In an RF matching box, the tune capacitor feeds the output rod through this conductor.

- Datum: the M6 threaded hole in the middle of the capacitor's front end face.
- Output rod: it lies across the box. Its end face, with an M6 threaded hole, looks right and stands 36 mm to the left of the datum. The rod's axis is 40 mm in front of the capacitor's face and 28 mm above the datum.
- Capacitor and rod are mounted on different sheets. Each joint may be up to 1.5 mm out, across the box at the capacitor and lengthwise at the rod.
- The ring terminal of a thin measuring lead shares the rod's screw.
- Electrical duty: 40 A rms and 4 kV peak at 13.56 MHz.
- Earthed sheet lies 71 mm to the left of the datum and 76 mm above it.
- The air is dry and moves.
- 300 are needed yearly.

The two end faces stand at right angles, so the strap is an angle with a single bend. The joints also differ by 28 mm in height. Making the whole strip 28 + 24 = 52 mm wide covers both without a twist or a second bend, and gives the RF current more surface.

The middle of each hole is 12 mm from the nearest edges, enough for an 18 mm washer. Both holes are slots of 9.6 × 6.6 mm. The one at the capacitor runs across the box and the one at the rod runs lengthwise, so each screw can shift 1.5 mm either way. The strap then lies flat on both faces and doesn't pull on the rod.

At 4 kV peak a sharp corner concentrates the field, so the four free corners have an 8 mm radius. The strap keeps 35 mm from the earthed side sheet and 36 mm from the one above.

It is cut and bent from 1.5 mm copper, with an inside radius of 1.5 mm, then silver-plated for low surface resistance.

The part in OpenSCAD (millimetres):

```openscad
// Output strap. The origin is the datum on the capacitor's face;
// x points right, y up and z to the front of the box.

$fn = 96;

SETTING = 3;
T = 2;
THIN = 1.5;
WALL_Y = 415;
CLEAR = 6.6;  // M6 clearance
OUT_Y = 182;
OUT_Z = 450;
BUSH_L = 40;
DRIVE_X = 76;
TUNE_Z = 422;
TUNE_CAP = [73, 115];
POST_L = 75;
MOUNT_T = 3;
CAP_Y = WALL_Y - POST_L - MOUNT_T;
TUNE_Y = CAP_Y - TUNE_CAP[1];
STRAP_RIM = 12;
CORNER_R = 8;
eps = 0.01;

x = BUSH_L + THIN / 2 - DRIVE_X;  // middle of the upright leaf
rise = OUT_Z - TUNE_Z;
width = rise + 2 * STRAP_RIM;
height = TUNE_Y - OUT_Y + STRAP_RIM;

module setting_slot(d) {
    linear_extrude(2 * T, center = true)
        hull()
            for (s = [-1, 1])
                translate([s * SETTING / 2, 0]) circle(d = d);
}

// Rectangle from the origin, rounded only at the origin.
module bend(size, r) {
    hull() {
        translate([r, r]) circle(r);
        translate([r, 0]) square([size[0] - r, size[1]]);
        translate([0, r]) square([size[0], size[1] - r]);
    }
}

// Sheet along x and up z, bent at an inside radius of one thickness.
module folded(size, width, t = T) {
    rotate([90, 0, 0])
        linear_extrude(width, center = true)
            difference() {
                bend(size, 2 * t);
                translate([t, t]) bend(size, t);
            }
}

// Waste outside a rounded corner whose tip is at the origin.
module corner_waste(r, t) {
    translate([0, 0, -eps])
        linear_extrude(t + 2 * eps)
            difference() {
                translate([-r, -r]) square(r + eps);
                translate([-r, -r]) circle(r);
            }
}

difference() {
    translate([x - THIN / 2, rise / 2, 0])
        folded([STRAP_RIM - x + THIN / 2, height], width, THIN);

    // Rounded free corners of both leaves
    translate([0, rise / 2, 0])
        for (side = [0, 1])
            mirror([0, side, 0]) {
                translate([STRAP_RIM, width / 2, 0])
                    corner_waste(CORNER_R, THIN);
                translate([x - THIN / 2, width / 2, height])
                    rotate([90, 0, 90])
                        corner_waste(CORNER_R, THIN);
            }

    // Setting slots: along x in the flat leaf, along z in the upright one
    translate([0, 0, THIN / 2])
        setting_slot(CLEAR);
    translate([x, rise, TUNE_Y - OUT_Y])
        rotate([0, 90, 0])
            setting_slot(CLEAR);
}
```
